A servo opens and closes two jaws through two rods; this part turns the rods. Heights are from the face of the servo's horn.

The horn is 20.5 mm across with eight M2 threads on a 16 mm circle. Its centre boss is 8 mm wide and 2 mm high, and the head of its screw reaches 3 mm. The two rod pivots lie opposite each other, 16 mm from the axis. Each pivot is a bush that stands at 9 mm height, held by an M3 screw that must be removable many times. Rails pass below, up to 3.5 mm high. Their flange surrounds the hub up to 0.5 mm height, with a 21.6 mm opening; on it two screw heads, 4.5 mm wide, stand 13.6 mm from the axis and reach 3 mm height. When the jaws are shut, the line between the pivots is 39° off the jaws' line of travel, and the jaws' guides come to 18.2 mm from the axis along that travel.

The swing is 126°. Stall torque is 4.1 N m, and near both ends of the swing a jam then puts 350 N on each pivot, only about 22° off the line between them. The horn's screw may be covered. Dry use; 500 a year.

Because the rods pull almost in line, the hub is stretched or squeezed more than it is twisted. That decides the shape.

The hub is a cup 22 mm across and 9 mm high, with a 2 mm floor on the horn for four M2 screws. Its foot narrows to 20.8 mm, so it clears the rails' flange by 0.2 mm and the screw heads there by 0.4 mm. An open cup would go oval, so a rib 3.2 mm wide at its foot runs straight across from arm to arm. It starts 3.5 mm up and clears the horn's screw by 0.5 mm. Direct load alone gives it at most 350 N / 15 mm² = 23 MPa. The rods pull about 5 mm above its middle; the cup shares that bending, which is to be tested.

The arms are 10.4 mm wide and 4 mm thick, from 5 to 9 mm height, so they pass 1.5 mm above the rails. Their round ends stop 0.6 mm short of the guides of the shut jaws. Each has a 4 mm hole for a brass M3 insert, as a thread in plastic would wear out.

Cup, rib and holes all open along the axis, which suits a two-plate mould. PA6-GF30 gives the stiffness.

CAD program (CadQuery, mm):

```python
"""Crank. The horn's face, from which heights are given, lies at z = 19."""

import math
import cadquery as cq

HORN_FACE = 19
HORN_CIRCLE = 8
HORN_PILOT = 8.3


def step(start, length, angle):
    return (start[0] + length * math.cos(math.radians(angle)), start[1] + length * math.sin(math.radians(angle)))


CRANK_R = 16
HUB_R, ARM_Z, ARM_END = 11, (24, 28), 5.2
HUB_RIB, HUB_RIB_UNDER = 3.2, 22.5  # a strut from arm to arm, which bridges the horn's screw
INSERT_D = 4


def level(z):
    return cq.Workplane("XY", origin=(0, 0, z))


def turned(profile):
    """A body of revolution about z from (radius, z) corners."""
    return cq.Workplane("XZ").polyline(profile).close().revolve(360, (0, 0), (0, 1))


def cone(centre, z, radius, height, taper):
    """A round that narrows from its radius at z; a negative height leads down."""
    end = radius - abs(height) * math.tan(math.radians(taper))
    return cq.Workplane(obj=cq.Solid.makeCone(radius, end, abs(height), cq.Vector(*centre, z), cq.Vector(0, 0, height)))


def crank_cup():
    """The hollow of the crank's hub on both sides of its rib, with room for the heads of four horn screws."""
    floor = HORN_FACE + 2
    depth = ARM_Z[1] - floor
    cup = cone((0, 0), ARM_Z[1], HUB_R - 2.3, -depth, 1)
    for angle in range(45, 360, 90):
        cup = cup.union(cone(step((0, 0), HORN_CIRCLE, angle), ARM_Z[1], 2.05, -depth, 0.6))
    foot = HUB_RIB / 2
    top = foot - depth * math.tan(math.radians(3))
    rib = (
        cq.Workplane("YZ")
        .polyline([(-foot, floor), (foot, floor), (top, ARM_Z[1]), (-top, ARM_Z[1])])
        .close()
        .extrude(HUB_R, both=True)
    )
    return cup.cut(rib)


hub = turned([(0, HORN_FACE), (HUB_R - 0.6, HORN_FACE), (HUB_R - 0.1, HORN_FACE + 1.2), (HUB_R, ARM_Z[0]), (HUB_R - 0.07, ARM_Z[1]), (0, ARM_Z[1])])
arms = level(ARM_Z[0]).slot2D(2 * CRANK_R + 2 * ARM_END, 2 * ARM_END).extrude(ARM_Z[1] - ARM_Z[0], taper=1)
pilot = cone((0, 0), HORN_FACE, HORN_PILOT / 2, HUB_RIB_UNDER - HORN_FACE, 0.6)
screws = (
    level(HORN_FACE)
    .pushPoints([step((0, 0), HORN_CIRCLE, angle) for angle in range(45, 360, 90)])
    .circle(1.1)
    .extrude(2)
)
inserts = (
    level(HORN_FACE)
    .pushPoints([(CRANK_R, 0), (-CRANK_R, 0)])
    .circle(INSERT_D / 2)
    .extrude(ARM_Z[1] - HORN_FACE + 1)
)

result = hub.union(arms).cut(crank_cup()).cut(pilot).cut(screws).cut(inserts)
```
